A clean bench needs even air over its whole filter, but its blower throws the air out sideways and spinning. A part between the two should take out the swirl. 400 are needed a year.

Heights are from the frame on which the air box stands.

- Air box: 762 x 542 mm inside, with vertical walls up to 24 mm. No air may bypass the part at its edges.
- The part's underside lies 12 mm up. The blower's lowest part is 37 mm up.
- Below, the air leaves through a central opening of 736 x 516 mm.
- Flow: 750 m³/h (0.208 m³/s) of room air at 10 to 40 °C.
- Pressure loss: under 10 Pa.

To calm the air, the plate must make it turn and pass through many small openings, yet cost under 10 Pa. It is a flat sheet of 1.2 mm DC01 steel that fills the box's 762 x 542 mm, so its edges can be welded to the walls and no air slips past.

It has 176 slots of 80 x 10 mm, in 22 rows of eight. They open 0.137 m², a third of the plate. The air passes at 0.208 / 0.137 = 1.5 m/s. With a discharge factor of 0.62 the loss is 0.6 x (1.5 / 0.62)² = 3.5 Pa. How even the flow becomes has to be measured.

The field of slots measures 710 x 472 mm, so every slot lies over the 736 x 516 mm opening and none blows onto the frame.

The plate is laser cut, and slots keep that short: round 10 mm holes of the same total area would number about 1,750. It is powder coated after welding.

The model, in build123d:

```python
"""Spreader. z = 0 is its underside, 12 mm above the frame on which the air box stands."""

from build123d import *

ABOVE = (Align.CENTER, Align.CENTER, Align.MIN)
T = 1.2
SLOT_W = 4
SLOT_L = 40
FILTER = (780, 560)
FILTER_RIM = 18
HOOD_X, HOOD_Y = ((size - FILTER_RIM) / 2 for size in FILTER)  # half the air box's inside length and width: its walls stand over the middle of the filter's rim


def slots(place, counts, pitch, length=SLOT_L, width=SLOT_W):
    """A field of slots that lie along the place's x."""
    with BuildSketch(mode=Mode.PRIVATE) as slot:
        SlotOverall(length, width)
    with Locations(place):
        with GridLocations(*pitch, *counts):
            add(Solid.extrude(slot.face().moved(Pos(0, 0, -3)), (0, 0, 6)), mode=Mode.SUBTRACT)


with BuildPart() as spreader:
    Box(2 * HOOD_X, 2 * HOOD_Y, T, align=ABOVE)
    slots(Location(), (8, 22), (90, 22), 80, 10)

result = spreader.part
```
